- Hinge pin between two plastic links of a small robot's track.
- Datum: the inboard face of the first knuckle; distances along the hinge.
- Bores in order: first knuckle 1.26 mm from 0 to 2.6 mm, then tongues of 1.4 mm and knuckles of 1.3 mm in turn. The last knuckle ends at 44 mm and must not be overrun.
- The pin goes in from the inboard side by hand tool. It may have to find bores slightly out of line, most of them with 0.3 mm lead-ins.
- It must stay in the first knuckle in use, turn freely in the tongues, and come out with pliers for repair.
- A fixed plate stands 7 mm inboard of the datum.
- Track pull: 3.3 N. Dry, dusty floors.
- 460,000 a year.

A pin wanted by the hundred thousand, with a head, a plain shank and a point, is a wire nail, and it is made like one. Split dies grip 1.2 mm C10C wire while one blow forms the head, and cutters shape the point. Tumbling takes off the burrs, and a black coating follows.

Strength is no issue: 3.3 N on 1.13 mm² is 3 MPa even in a single shear plane.

The shank slides through every bore. Under the head a knurl, 2 mm long, is rolled up to 1.30 mm over its crests. It bites 0.04 mm into the 1.26 mm knuckle and touches no other bore. The 2 mm head, 0.5 mm thick, stops the pin and gives pliers an edge.

At 43.8 mm the pin ends 0.2 mm inside the last knuckle. The point narrows to 0.6 mm over 0.8 mm, so it finds the next bore.

CAD program (build123d, mm):

```python
"""Track pin. The shank slides through every bore; the knurl bites into the first knuckle, and the head stops against it."""

from build123d import *

PIN_D, PIN_L = 1.2, 43.8            # wire, and length under the head
PIN_HEAD_D, PIN_HEAD_H = 2, 0.5     # on the inner edge of the track
PIN_TIP_D, PIN_POINT_L = 0.6, 0.8
KNURL_D, KNURL_FROM, KNURL_L = 1.3, 0.4, 2      # over the crests that rolling raises from the wire
UP = (Align.CENTER, Align.CENTER, Align.MIN)


def half_section(points):
    """A closed outline of (radius, height) points, to be revolved about z; a third value rounds that corner."""
    with BuildSketch(Plane.XZ) as section:
        with BuildLine():
            Polyline(*[p[:2] for p in points], close=True)
        make_face()
        for r, z, rounding in (p for p in points if len(p) > 2):
            fillet(section.vertices().sort_by_distance((r, z))[0], rounding)
    return section.sketch


PIN_PROFILE = [(0, -PIN_HEAD_H), (PIN_HEAD_D / 2, -PIN_HEAD_H), (PIN_HEAD_D / 2, 0), (PIN_D / 2, 0),
               (PIN_D / 2, PIN_L - PIN_POINT_L), (PIN_TIP_D / 2, PIN_L), (0, PIN_L)]

with BuildPart() as pin:
    revolve(half_section(PIN_PROFILE), Axis.Z)
    # The knurl is drawn plain at its crests; its mean diameter is the wire's
    with Locations((0, 0, KNURL_FROM)):
        Cylinder(KNURL_D / 2, KNURL_L, align=UP)

result = pin.part
```
